A robot's column turns both ways from zero, and one fixed inductive sensor must report when it has gone too far. Design the target that the sensor sees.

- It rides on a round sheet-steel guard, 800 mm across outside, that turns with the column.
- The sensor is an M12 type with a 4 mm range. It looks radially inwards, its face 409 mm from the axis and its centre 17 mm above the guard's lower edge.
- It must switch at 166 degrees in either direction, and stay on to the hard stop at 169.
- The guard itself must never trigger it, nor may the two 3 mm thick straps that cover the guard's joints and pass the sensor too.
- A second M12 sensor, for the home position, looks at the guard from 36 mm above its lower edge, its face 406 mm from the axis. The target must pass below it.
- One per robot, 60 a year.

One target can serve both directions if it sits opposite the sensor at zero. To arrive after 166 degrees either way it must span 360 - 2 x 166 = 28 degrees, about 200 mm of arc. At the hard stop, 3 degrees later, it still covers the sensor.

The sensor sees steel within 4 mm, and the guard's surface is 9 mm away. A 6 mm thick strip on the guard brings the target to 3 mm and leaves the bare guard well out of range. The straps, at 6 mm, are out of range too. The strip is 22 mm high, so the 12 mm sensor face stays covered with a few millimetres of error in height. It starts 4 mm above the guard's lower edge, so its top, at 26 mm, passes 4 mm below the home sensor.

S235 gives an inductive sensor its full range. The strip is laser-cut and rolled to the guard's 400 mm radius, then welded and painted with it.

The model, in FreeCAD:

```python
"""Slew flag. The z axis is the column's; z = 0 is the strip's lower edge, 4 mm above the guard's."""

import FreeCAD as App
import Part
from FreeCAD import Vector

SLEW_TRIP = 166
SLEW_FLAG = (6, 22, 128)
GUARD_D = 800

outer = Part.makeCylinder(
    GUARD_D / 2 + SLEW_FLAG[0],
    SLEW_FLAG[1],
    Vector(0, 0, 0),
    Vector(0, 0, 1),
    360 - 2 * SLEW_TRIP,
)
inner = Part.makeCylinder(GUARD_D / 2, SLEW_FLAG[1])

result = outer.cut(inner)
Part.show(result)
```
